Each of three planet gears in a valve actuator runs on one of these, 22.5 mm from the middle axis, so 9,000 are needed a year. Taking the carrier's top face as zero, there is a 7 mm hole, 8 mm deep, below it; above it lie the gear, 12 mm wide with a bronze bush of 8.07 mm bore, and a loose 0.5 mm washer of 8.1 x 14 mm, which both need about 0.4 mm of end play in all and mustn't climb off. A 26 mm hub turns on the middle axis from 13.2 mm up and a wide wheel from 20.5 mm up; the gear pushes sideways with up to 2.4 kN at mid-width, in grease.

The load is a bending load on a stub held at one end: 2.4 kN × 6.2 mm = 14.9 Nm at the carrier's face. On a 7 mm foot that is about 440 MPa, so the pin is 42CrMo4. It is turned in one piece, nitrided so that the bush doesn't wear it, and ground on the journal and foot.

The foot is 7.03 mm for a press fit and 7 mm long, which leaves 1 mm free at the bottom of the hole. The 8 mm journal therefore seats with its shoulder on the carrier's face, and that sets the end play: the head begins at 12.9 mm, over 12.5 mm of gear and washer.

The head, 13 mm across and 2 mm thick, keeps the washer and gear on. It ends at 14.9 mm, 5.6 mm under the wheel, and passes the hub by 3 mm. A chamfer starts the foot into its hole.

The model, in OpenSCAD:

```openscad
// Planet pin.

$fn = 96;

TIGHT = 0.03;
PLANET_W = 12;
PIN_FOOT = 7;
PIN_DEPTH = 8;
SHAFT_D = 8;
PLAY = 0.2;

PIN_HEAD = PLANET_W + 0.5 + 2 * PLAY;
PLANET_PIN = [
    [PIN_FOOT / 2 - 0.3, 1 - PIN_DEPTH],
    [(PIN_FOOT + TIGHT) / 2, 1.8 - PIN_DEPTH],
    [(PIN_FOOT + TIGHT) / 2, 0],
    [SHAFT_D / 2, 0],
    [SHAFT_D / 2, PIN_HEAD],
    [6.5, PIN_HEAD],
    [6.5, PIN_HEAD + 2]
];

// Revolves (r, z) points about z, closed along the axis.
module shaft(profile) {
    rotate_extrude()
        polygon([
            [0, profile[0][1]],
            each profile,
            [0, profile[len(profile) - 1][1]]
        ]);
}

shaft(PLANET_PIN);
```
